The bezel closes the button end of a drive tray's front. It houses the release button and shows two lights. In mm: x across from midway between the tray's rails, y rearward from the handle's face, z from mid-height.

- Front plate: flanges' front edges at y 9.6, their inner faces at z ±12.74, with slots at y 13 to 15 round x 33; web at y 18.1.
- Rail tabs from x 42.1 outward, inner faces at z ±11.83. Rivet tails, 3.6 thick, at (45.8, 14.4).
- Handle end: slants from (22.6, 0) to (17.9, 8.8).
- Button: x 23.8 to 39.4, z ±9.6; it rocks on a vertical 2 mm coiled spring pin, 26 long, at (37, 2.8). A finger presses with up to 10 N; the pin takes up to 58 N from the latch.
- Light pipes, 2.0 x 2.4, end at x 47.3, z ±5.3, y -0.3.
- Room: x 53.4, z ±14.2, y from -2.

It goes in from the front, by hand, before the rivets are set. Make 200,000 yearly.

A hollow face with a pin bearing, snaps and light windows in one piece calls for injection moulding; black PC-ABS is tough enough for the snaps. The front wall is 2 mm thick, and the inside is open to the rear with draft, so one core forms the room for latch and pipes.

The end next to the handle slants at the same 28 degrees as the handle's own. A rim enters between the plate's flanges. Two snaps at x 33, each 4.6 mm wide, catch 0.4 mm deep in the slots. Two lugs reach between the rail's tabs, with 3.8 mm holes round the 3.6 mm rivet tails: the rivets locate the bezel but don't clamp the plastic. The gap between the tabs is 23.66 mm. Lugs of that size with square leading edges would have no play and could catch on the way in, so they measure 23.46 mm over their outer faces, which leaves 0.1 mm at each tab, and their rear edges are chamfered by 0.5 mm.

The pin's hole is 1.98 mm, so the spring pin grips by itself. It is open below and closed above, which sets the pin's depth. The button's window leaves 0.25 mm at its hinge end, above and below. Each light window has a tapered lead-in behind it, because the pipes are entered blind.

CAD program (FreeCAD, mm):

```python
"""Bezel."""

import FreeCAD as App
import Part
from FreeCAD import Vector
from math import radians, sin, tan

HALF_H, SEAM_Y, BACK_Y, DRAFT, WALL = 13.75, 9.6, 19, 1, 2
T = 0.91
FOIL = 0.1
PLATE_Z = HALF_H - FOIL
TAB_Z, SEAT_Z = PLATE_Z - T, PLATE_Z - 2 * T
SHIELD_X = -0.7
RIVET_PITCH = 93
RIVET_Y = 14.4
RIVET_BULB = 3.6
RIVET_ROOM = RIVET_BULB + 0.2
CORNERS = [(SHIELD_X + way * RIVET_PITCH / 2, RIVET_Y) for way in (-1, 1)]
FINGERS = 8
FINGER_PITCH = 11.25
FINGER_RISE = 1.3
NOTCH_Y = 11
FINGER_X = [SHIELD_X + (i - (FINGERS - 1) / 2) * FINGER_PITCH for i in range(FINGERS)]
SNAP_X, SNAP_Y0, SNAP_Y1 = FINGER_X[-1] - FINGER_PITCH / 2, 13, 15  # slot for the bezel's snap
RAIL_X = 51
STEP = 1.4
SIDE_X = RAIL_X + STEP + T
TAB_X1 = FINGER_X[-1] + 3.4
PIPES = {"activity": (-2.6, 5.3), "status": (-5.4, -5.3)}
PIPE_H = 2.4
LAMP_X = 47.3
LAMP_W = 2
END_SLANT = tan(radians(28))
FACE_Y, BROW_Z, HOUSING_X, PANEL, PANEL_DEPTH = -0.6, 11, 23.6, (42.5, -10.4, 50.5, 10.4), 0.3
INNER_Y = FACE_Y + WALL
SHELF_Z, LUG_Z, LUG_END, RIM_X, SNAP_W, SNAP_H, LEAD_IN = 11.4, 10.4, 17.9, 19.5, 4.6, 0.4, 0.9
BUTTON_X1 = 39.4
BUTTON_Z = 9.6
GAP = 0.25
HINGE = (37, 2.8)
HINGE_TOP = 12.8
HINGE_HOLE = 1.98
LIFT = HALF_H + FINGER_RISE


def side(x, points):
    return [Vector(x, y, z) for y, z in points]


def front(y, points):
    return [Vector(x, y, z) for x, z in points]


def level(z, points):
    return [Vector(x, y, z) for x, y in points]


def rect(u0, v0, u1, v1):
    return [(u0, v0), (u1, v0), (u1, v1), (u0, v1)]


def centred(u, v, w, h):
    return rect(u - w / 2, v - h / 2, u + w / 2, v + h / 2)


def outline(points, r=0):
    """A closed wire with corners of radius r."""
    if not r:
        return Part.makePolygon([*points, points[0]])
    arcs = []
    for i, corner in enumerate(points):
        back = (points[i - 1] - corner).normalize()
        ahead = (points[(i + 1) % len(points)] - corner).normalize()
        half = back.getAngle(ahead) / 2
        inward = (back + ahead).normalize()
        reach = r / tan(half)
        arcs.append(Part.Arc(corner + back * reach, corner + inward * (r / sin(half) - r), corner + ahead * reach))
    edges = []
    for arc, following in zip(arcs, arcs[1:] + arcs[:1]):
        edges += [arc.toShape(), Part.LineSegment(arc.EndPoint, following.StartPoint).toShape()]
    return Part.Wire(edges)


def pad(points, way, r=0):
    """Draws an outline with corners of radius r, and extrudes it."""
    return Part.Face(outline(points, r)).extrude(way)


def funnel(y0, y1, points, taper, r=0):
    """Lofts a rectangle at y0 to a narrower one at y1."""
    (u0, v0), _, (u1, v1), _ = points
    inset = abs(y1 - y0) * tan(radians(taper))
    mouth = outline(front(y0, points), r)
    throat = outline(front(y1, rect(u0 + inset, v0 + inset, u1 - inset, v1 - inset)), r - inset if r else 0)
    return Part.makeLoft([mouth, throat], True)


HOUSING_PLAN = [(HOUSING_X, FACE_Y), (SIDE_X + 1, FACE_Y), (SIDE_X + 1, SEAM_Y), (HOUSING_X - (SEAM_Y - FACE_Y) * END_SLANT, SEAM_Y)]


def bezel_room():
    """The bezel's hollow, open to the rear: for latch, light pipes and air"""
    room = funnel(LUG_END, INNER_Y, rect(10, -SHELF_Z, TAB_X1 - 1, SHELF_Z), DRAFT)
    return room.fuse(
        funnel(LUG_END, INNER_Y, rect(TAB_X1 - 3, -LUG_Z, SIDE_X - WALL + 0.3, LUG_Z), DRAFT / 2, r=0.6)
    ).removeSplitter()


brow = [(FACE_Y, -BROW_Z), (0, -HALF_H), (BACK_Y, -HALF_H), (BACK_Y, HALF_H), (0, HALF_H), (FACE_Y, BROW_Z)]
flank = [(0, FACE_Y), (SIDE_X - 0.2, FACE_Y), (SIDE_X, SEAM_Y), (SIDE_X, BACK_Y), (0, BACK_Y)]
rim_z, catch_y, end = TAB_Z - 0.05, SNAP_Y0 + 0.05, SNAP_Y1 - 0.1
snap = [(SEAM_Y, rim_z), (catch_y, rim_z), (catch_y, TAB_Z + SNAP_H), (catch_y + 0.4, TAB_Z + SNAP_H), (end, rim_z - 0.1)]
lug_top, lug_lead = SEAT_Z - 0.1, 0.5  # play between the rail's tabs, and a chamfer to enter them
lug = [(SEAM_Y, lug_top), (LUG_END - lug_lead, lug_top), (LUG_END, lug_top - lug_lead)]

bezel = pad(level(-HALF_H, flank), Vector(0, 0, 2 * HALF_H), r=1.2)
bezel = bezel.common(pad(side(0, brow), Vector(SIDE_X + 1, 0, 0), r=0.6))
bezel = bezel.common(pad(level(-LIFT, HOUSING_PLAN), Vector(0, 0, 2 * LIFT)))

# a rim and two snaps inside the front plate, and two lugs that the rivets' tails locate without clamping them
bezel = bezel.fuse(pad(front(SEAM_Y, rect(RIM_X, -rim_z, TAB_X1 - 0.2, rim_z)), Vector(0, NOTCH_Y - SEAM_Y, 0)))
snaps = [*snap, *[(y, -z) for y, z in snap[::-1]]]
bezel = bezel.fuse(pad(side(SNAP_X - SNAP_W / 2, snaps), Vector(SNAP_W, 0, 0)))
lugs = [*lug, *[(y, -z) for y, z in lug[::-1]]]
bezel = bezel.fuse(pad(side(TAB_X1 - 0.2, lugs), Vector(RAIL_X - TAB_X1 + 0.2, 0, 0)))
bezel = bezel.removeSplitter()

bezel = bezel.cut(bezel_room())
button = rect(0, -BUTTON_Z - GAP, BUTTON_X1 + GAP, BUTTON_Z + GAP)
bezel = bezel.cut(pad(front(INNER_Y, button), Vector(0, -WALL, 0), r=0.8))
bezel = bezel.cut(funnel(FACE_Y, FACE_Y + PANEL_DEPTH, rect(*PANEL), 10, r=1))

for _, z in PIPES.values():  # windows for the ends of the two light pipes
    window = centred(LAMP_X, z, LAMP_W + 0.2, PIPE_H + 0.2)
    bezel = bezel.cut(pad(front(INNER_Y, window), Vector(0, -WALL, 0), r=0.3))
    mouth = centred(LAMP_X, z, LAMP_W + 1.4, PIPE_H + 1.4)
    bezel = bezel.cut(funnel(INNER_Y, INNER_Y - LEAD_IN, mouth, 40, r=1))  # lead-in

for x, y in CORNERS:
    bezel = bezel.cut(Part.makeCylinder(RIVET_ROOM / 2, 2 * LIFT, Vector(x, y, -LIFT)))
bezel = bezel.cut(Part.makeCylinder(HINGE_HOLE / 2, HALF_H + HINGE_TOP, Vector(*HINGE, -HALF_H)))

result = bezel.removeSplitter()
Part.show(result)
```
